A rotor core is stacked in the press, sheet on sheet, and each pack needs a first sheet that locks to its own pack but not to the one beneath. That sheet is your part, 50,000 a year.

From the rotor axis: the sheet laid on it offers five pegs, 1.02 mm in diameter and 0.25 mm high, at 7.5 mm radius, on the centrelines of the five teeth. The shaft's knurl is 3.30 mm, but it ends in this sheet, where it tapers to 3.17 mm over the 0.5 mm thickness. The magnets' inside is 24.2 mm in diameter.

Plastic liners fill the five winding slots. Their outsides lie 1.5 mm from the tooth centrelines, from 4.2 to 10.2 mm radius, with 0.9 mm corners. Wire of 0.2 mm is wound in from outside, 240 strands to a slot. The field in the core goes through about 80 full cycles a second.

The sheet carries flux like the rest of the core, so it is 0.5 mm electrical steel, stamped in the pack's own progressive die.

What makes it the first sheet is five holes of 1.00 mm that go right through. They grip the pegs of the sheet laid on them by 0.02 mm and offer no peg to the pack beneath, so the packs part there. Each hole leaves 1 mm of steel on either side in a 3 mm tooth.

The outside is 23.2 mm, for a 0.5 mm air gap to the magnets. The slots follow the liners and give about 35 mm² each. The 240 strands hold 7.5 mm² of copper, which leaves space for liner, enamel and loose winding. A 2 mm mouth lets the wire in.

The bore is 3.25 mm, as in the rest of the pack. That is 0.05 mm under the full knurl, but the taper grips only the first 0.2 mm of this sheet's thickness, so it is the pegs that hold it and the shaft adds little.

CAD program (OpenSCAD, mm):

```openscad
// End lamination. With holes in place of pegs: it parts one pack from the next.

$fn = 96;

SLOTS = 5;
LAMINATION_T = 0.5;
ROTOR_D = 23.2;
YOKE_R = 4.2;
SHOE_R = 10.2;
TOOTH_W = 3;
SLOT_MOUTH = 2;
LAMINATION_BORE = 3.25;
INTERLOCK_R = 7.5;  // one on each tooth
INTERLOCK_D = 1;
SLOT_FILLET = 0.9;
SLOT_ANGLES = [for (k = [0 : SLOTS - 1]) k * 360 / SLOTS];
TOOTH_ANGLE = 180 / SLOTS;

function slope(height, angle) = height * tan(angle);

// The winding slot on +x.
module slot_outline() {
    apex = TOOTH_W / 2 / sin(TOOTH_ANGLE);
    offset(r = SLOT_FILLET) offset(delta = -SLOT_FILLET)
        difference() {
            intersection() {
                polygon([
                    [apex, 0],
                    [apex + ROTOR_D, -slope(ROTOR_D, TOOTH_ANGLE)],
                    [apex + ROTOR_D, slope(ROTOR_D, TOOTH_ANGLE)]
                ]);
                circle(r = SHOE_R);
            }
            circle(r = YOKE_R);
        }
    translate([SHOE_R - 2, -SLOT_MOUTH / 2])
        square([ROTOR_D / 2 - SHOE_R + 2.6, SLOT_MOUTH]);
}

linear_extrude(LAMINATION_T)
    difference() {
        circle(d = ROTOR_D);
        circle(d = LAMINATION_BORE);
        for (angle = SLOT_ANGLES) {
            rotate(angle) slot_outline();
            rotate(angle + TOOTH_ANGLE) translate([INTERLOCK_R, 0]) circle(d = INTERLOCK_D);
        }
    }
```
